This part closes a folding drone arm's hinge housing from below, carries the arm's lower bearing and holds the arm at both stops.

Origin: hinge axis, at the underside of the arm's ring; x outward, y toward the side to which the arm folds, z up.

- Ring: bore 7.8, outside 10 mm. At either stop an underside notch 0.95 mm deep faces inboard: 1.5 mm wide open, 2 mm folded.
- Housing: rim at z -1.3; 13.3 mm wide inside at the axis, 15.7 at x -19.5. A wall stands 24.7 mm inboard, square to a line turned 30° away from the folding side. The arm, 9.2 mm wide at the ring, swings through a window in the housing's 1.1 mm side wall, open at the rim, from the outer end round the folding side: 116.5° at a front corner, 124° at a rear one. One plate serves both.
- Pilots for 1.4 mm tapping screws: x -19.5, y ±4.8, on bosses ending at z -0.1; and on the axis, in a 3 mm post ending at z 1.
- Upper bearing: z 6.9. The ring can rise 0.1 mm before it meets the housing.

The rotor, 33 mm out, lifts 0.45 N. The arm should yield to about 1 N there. It may lie folded for months. 400,000 a year.

One ABS moulding can be lid, bearing and spring, so no separate spring has to be fitted. The plate is 1.4 mm thick.

A 7.6 mm journal enters the ring with 0.1 mm a side. Lift gives 0.45 x 33 = 15 mN·m; over 6.1 mm between bearings that is 2.4 N. The axial screw clamps the journal to the post, whose end it finds by a flared seat.

The detent is a tongue 5.6 mm wide, cut free by 1 mm slits and tapering from 2.25 mm at its root to the plate's thickness. Its bump is 0.85 mm high with 40° flanks, so it rides out under a push. It is wider than the notches and stays sprung down: about 0.27 mm with the arm open, 0.05 mm folded, once it has lifted the ring through its 0.1 mm of play. The small folded figure limits creep, but moulding scatter can use it up and leave the folded arm slightly loose in its notch. The yield force needs a test.

The journal is cut away beside the tongue to let it move. A small tab points outward.

CAD program (build123d, mm):

```python
"""Hinge plate A. Closes a stub, carries the arm's ring on a journal that is screwed to the stub's post, and holds it with the bump on its tongue.
The hinge axis is at x 0, y 0; the ring's underside, z 0 in the brief, is at z 27.8 here."""

import math
from build123d import *

DRAFT = 1.0
SHUT_OFF = 3  # lean of a window's edge, where steel shuts on steel
PLAY = 0.1
CLEAR_R = 0.8
HEAD_R = 1.55
TUNNEL_X = 15.8
HINGE_X, HINGE_Y, STUB_SWEEP = 40.5, 48, 30
FRONT_FOLD = 116.5
STUB_Z = 26.5
STUB_WALL = 1.1
STUB_PLAN = [(6, 3.7), (1.2, 7.7), (-40, 10.2)]
PLATE_Z, PLATE_TOP, TAB_TIP, TAB_W = 26.3, 27.7, 9.6, 5.4
PLATE_SCREWS = [(-19.5, -4.8), (-19.5, 4.8), (0, 0)]  # the last goes through the pivot
PIVOT_POST_R, PIVOT_POST_Z, PIVOT_HEAD_Z, JOURNAL_TOP = 1.5, 28.8, 27.6, 29.3
RING_R = 5
RING_BORE = 3.9
TONGUE_ROOT, TONGUE_W, TONGUE_T, TONGUE_THIN, SLIT = -17.5, 5.6, 2.25, -8.2, 1  # it tapers from its root to the plate's thickness
BUMP_BASE, BUMP_TIP, BUMP_H = 1.3, 0.3, 0.85  # the detent, with flanks of 40 degrees: 4 N at the crest, 0.035 N m at the hinge, 1 N at the rotor
BEAM_Z = 27.8
BEAM_TOP = 34
BEAM_PLAN = [(0, 4.6), (7, 4.6), (13, 5.3), (19, 6.2), (25, 6.2)]
SUB = Mode.SUBTRACT
KEEP = Mode.INTERSECT


def outline(points, r=0):
    """A closed polygon, its corners rounded by r."""
    with BuildSketch() as s:
        turning = sum(a[0] * b[1] - a[1] * b[0] for a, b in zip(points, [*points[1:], points[0]]))
        Polygon(*(points if turning > 0 else points[::-1]), align=None)
        if r:
            fillet(s.vertices(), r)
    return s.face()


def both_sides(half):
    """Points of an outline that is symmetric about x."""
    return [*half, *((x, -y) for x, y in half[::-1])]


def rect(x0, x1, y0, y1, r=0):
    return outline([(x0, y0), (x1, y0), (x1, y1), (x0, y1)], r)


def disc(r, at=(0, 0)):
    with BuildSketch() as s:
        with Locations(at):
            Circle(r)
    return s.face()


def inset(points, by):
    """A polygon's corners, with each side moved inward."""
    sense = math.copysign(1, sum(a[0] * b[1] - a[1] * b[0] for a, b in zip(points, [*points[1:], points[0]])))
    moved = []
    for a, b, c in zip([points[-1], *points], points, [*points[1:], points[0]]):
        m, n = (Vector(p[1] - q[1], q[0] - p[0]).normalized() * sense for p, q in ((a, b), (b, c)))
        shift = (m + n) * (by / (1 + m.dot(n)))
        moved.append((b[0] + shift.X, b[1] + shift.Y))
    return moved


def lean(height, slope=DRAFT):
    return abs(height) * math.tan(math.radians(slope))


def prism(sketch, a, b, slope=0, along="z"):
    """The sketch at level a, extruded to level b and narrowing by the slope in degrees. Along y the sketch holds x and z, along x it holds y and z."""
    plane, way = {"z": (Plane.XY, 1), "y": (Plane.XZ, -1), "x": (Plane.YZ, 1)}[along]
    with BuildPart() as p:
        extrude(sketch, abs(b - a), dir=(0, 0, 1))
        if slope:
            draft(p.faces().filter_by(Plane.XY, reverse=True), Plane.XY, slope)
    solid = p.solid() if (b - a) * way > 0 else p.solid().mirror(Plane.XY)
    return solid.moved(plane.offset(a * way).location)


def pad(sketch, a, b, slope=0, along="z"):
    add(prism(sketch, a, b, slope, along))


def pocket(sketch, a, b, slope=0, along="z"):
    add(prism(sketch, a, b, slope, along), mode=SUB)


def pads(sketches, a, b, slope=0, along="z"):
    add([prism(s, a, b, slope, along) for s in sketches])


def pockets(sketches, a, b, slope=0, along="z"):
    add([prism(s, a, b, slope, along) for s in sketches], mode=SUB)


def discs(r, places):
    return [disc(r, at) for at in places]


STUB_PLACE = Pos(HINGE_X, -HINGE_Y) * Rot(0, 0, -STUB_SWEEP)  # the front left one


def stub_plan(inward=0.0):
    return outline(inset(both_sides(STUB_PLAN), inward), max(1.2 - inward, 0.4))


def window_corners(fold):
    """What the arm sweeps between its two stops, in the stub's coordinates. The stops meet it high up, close under the roof."""
    turn = lambda x, y, a: tuple(Vector(x, y).rotate(Axis.Z, a))[:2]
    meet = BEAM_TOP - 0.5
    edge = [(x, y - lean(meet - BEAM_Z) + lean(meet - STUB_Z, SHUT_OFF) + 0.01) for x, y in BEAM_PLAN[:4]]
    return [*((x, -y) for x, y in edge), *(turn(22, 0, fold * k / 3) for k in range(4)), *(turn(x, y, fold) for x, y in edge[::-1])]


half, tip, thick = TONGUE_W / 2, 0.1 - RING_BORE, PLATE_Z + TONGUE_T
with BuildSketch() as slit:
    add(rect(TONGUE_ROOT, tip + SLIT, -half - SLIT, half + SLIT, 0.45))
    add(rect(TONGUE_ROOT - 1, tip, -half, half), mode=SUB)
with BuildSketch() as sill:  # reaches the stub's outline under the window
    add(stub_plan(0.1))
    add(outline(inset(window_corners(FRONT_FOLD), 0.25)), mode=KEEP)
with BuildPart() as journal:
    pad(disc(RING_BORE - PLAY), PLATE_TOP, JOURNAL_TOP)
    chamfer(journal.edges().sort_by(Axis.Z)[-1], 0.3)
    pocket(rect(-RING_R, tip + SLIT, -RING_R, RING_R), PLATE_TOP, JOURNAL_TOP)
with BuildPart() as p:
    pads([stub_plan(STUB_WALL + 0.2), sill.face()], PLATE_Z, PLATE_TOP)
    add(prism(rect(-10, TUNNEL_X + 0.25, -80, 0), 20, 40).moved(STUB_PLACE.inverse()), mode=SUB)
    pad(outline(both_sides([(TAB_TIP, 1.1), (6.6, TAB_W / 2), (2, TAB_W / 2)]), 0.3), PLATE_Z, PLATE_TOP)
    pocket(slit.face(), PLATE_Z, PLATE_TOP)
    pad(outline([(TONGUE_ROOT - 5.5, PLATE_TOP), (TONGUE_ROOT - 3, thick), (TONGUE_ROOT, thick), (TONGUE_THIN, PLATE_TOP)]), -half, half, along="y")
    pad(outline([(-BUMP_BASE, PLATE_TOP), (BUMP_BASE, PLATE_TOP), (BUMP_TIP, PLATE_TOP + BUMP_H), (-BUMP_TIP, PLATE_TOP + BUMP_H)]), -RING_R, -RING_BORE, along="x")
    add(journal.part)
    pocket(disc(HEAD_R + 0.25), PLATE_Z, PIVOT_HEAD_Z)
    pocket(disc(PIVOT_POST_R + PLAY / 2), PIVOT_POST_Z, JOURNAL_TOP, -20)  # finds the post's end
    pockets(discs(CLEAR_R, PLATE_SCREWS), PLATE_Z, JOURNAL_TOP)

result = p.part
```
